Job: join three pipes where an upright stands on the base rail of a small underwater vehicle that pupils assemble.

Two pipes lie in line and the third meets them at 90 degrees. All are PVC, 21.34 ±0.1 mm outside with a 2.77 mm wall. From the point where the axes cross, every pipe end stops at 12.7 mm. Along the straight run, a neighbouring fitting's face stands 31.75 mm from that point.

The joints are made dry and must come apart. When the vehicle is hauled out by its tether, the run carries 20 N of pull. The upright can twist its joint with 0.04 N m. Water must pass freely between all three pipes.

We hold bores within ±0.05 mm, and any mould of ours needs cores that draw straight. Quantity: 40,000 a year.

All three sockets are the same taper, 21.44 mm at the mouth and 21.13 mm at the bottom. The pipe starts by hand and then wedges. The smallest pipe, 21.24 mm, still has 0.06 mm of interference in the widest bottom, 21.18 mm. Its hold against 20 N is to be tested.

PVC suits pool water and matches the pipes. Three straight cores form the inside: two meet in the run, and the branch's core is saddled on them. The branch passage is 18.8 mm wide and the run 19.6 mm. With equal bores the saddle would thin out to sharp edges at its sides. Both passages are narrower than the pipes, so they leave the stops, and they are drafted 1 degree.

Outside it is 27.5 mm across, with about 3 mm of wall just inside the mouths. A 0.7 mm blend softens the corner between branch and run.

CAD program (CadQuery, mm):

```python
"""Tee."""

import math
import cadquery as cq

FITTING_D = 27.5
FACE = 31.75  # centre to face
STOP = 12.7  # centre to pipe stop
SOCKET_MOUTH_D = 21.44
SOCKET_BOTTOM_D = 21.13
SOCKET_LEAD = 0.7
FITTING_EDGE = 0.5
TEE_BLEND = 0.7  # between the branch and the run
TEE_BORE = 19.6
BRANCH_BORE = 18.8
SEAM_W, SEAM_H = 0.6, 0.15  # mould seams on both sides of the branch
DRAFT = 1  # degrees, on the passages


def tan(degrees):
    return math.tan(math.radians(degrees))


def socket():
    """The room for a pipe's end, along +X."""
    return (
        cq.Workplane("XY")
        .polyline([
            (STOP, 0),
            (FACE, 0),
            (FACE, SOCKET_MOUTH_D / 2 + SOCKET_LEAD),
            (FACE - SOCKET_LEAD, SOCKET_MOUTH_D / 2),
            (STOP, SOCKET_BOTTOM_D / 2),
        ])
        .close()
        .revolve(360, (0, 0, 0), (1, 0, 0))
    )


def seams(start):
    """The fine ridges where the cavity's inserts meet, on both sides of a leg along +Y."""
    r = FITTING_D / 2
    ridges = cq.Workplane("XZ", origin=(0, start, 0))
    for side in (1, -1):
        ridges = ridges.polyline([
            (-side * SEAM_W, side * (r - SEAM_H)),
            (side * SEAM_W, side * (r - SEAM_H)),
            (0, side * (r + SEAM_H)),
        ]).close()
    return ridges.extrude(start + FITTING_EDGE - FACE)


def tee_body():
    """The tee's outside: the run along X, the branch along +Y."""
    branch = cq.Workplane("XZ").circle(FITTING_D / 2).extrude(-FACE)
    return (
        cq.Workplane("YZ")
        .circle(FITTING_D / 2)
        .extrude(FACE, both=True)
        .union(branch)
        .edges("%ELLIPSE")
        .fillet(TEE_BLEND)
        .faces("%PLANE")
        .edges()
        .chamfer(FITTING_EDGE)
        .union(seams(TEE_BLEND))
    )


def tee_room(bore):
    """A socket along +X and its passage to the tee's centre."""
    return (
        cq.Workplane("XY")
        .polyline([(0, 0), (STOP, 0), (STOP, bore / 2), (0, bore / 2 - STOP * tan(DRAFT))])
        .close()
        .revolve(360, (0, 0, 0), (1, 0, 0))
        .union(socket())
    )


TEE_PORTS = [(0, TEE_BORE), (180, TEE_BORE), (90, BRANCH_BORE)]

tee = tee_body()
for angle, bore in TEE_PORTS:
    tee = tee.cut(tee_room(bore).rotate((0, 0, 0), (0, 0, 1), angle))

result = tee
```
